The nose of a small two-wheeled robot rests on a rolling support that turns on a fixed steel pin, 1.5 mm thick, lying crosswise 12.7 mm above the floor. Two metal lugs hold the pin, their inner faces 26 mm apart and equally far from the centre line. The support carries up to 2.7 N on tables and smooth floors at 0.17 m/s. It cannot swivel, so whenever the robot turns it must skid sideways without catching. Fifty are needed a year, for dry indoor use.

A sphere touches the floor in the same way whether it rolls or skids, where a narrow wheel would scrub on its edge. The pin's height fixes the diameter at 25.4 mm.

HDPE slides easily on the floor and on steel, so the ball runs straight on the pin. The pressure there is only 2.7 / (1.5 × 24.6) = 0.07 MPa, and no bushing is needed. It is turned from rod, parted off, then faced and drilled from the other pole.

Flats at both poles bring the width to 24.6 mm. They leave 0.7 mm beside each lug and give the bore square ends to run against. The bore is 2 mm, loose enough to turn freely on a pin that is not quite round, and has a small countersink at each end.

CAD program (CadQuery, mm):

```python
"""Ball, drawn about its centre with the bore upright along z. On the robot the bore lies crosswise, 12.7 mm above the floor."""

import cadquery as cq

LEAD_IN = 0.3
BALL_D = 25.4
BALL_W = 24.6
BALL_BORE = 2

ball = (
    cq.Workplane("XY")
    .sphere(BALL_D / 2)
    .intersect(cq.Workplane("XY").box(2 * BALL_D, 2 * BALL_D, BALL_W))
    .faces(">Z")
    .workplane(origin=(0, 0, 0))
    .hole(BALL_BORE)
    .faces("|Z")
    .edges(cq.selectors.RadiusNthSelector(0))
    .chamfer(LEAD_IN)
)

result = ball
```
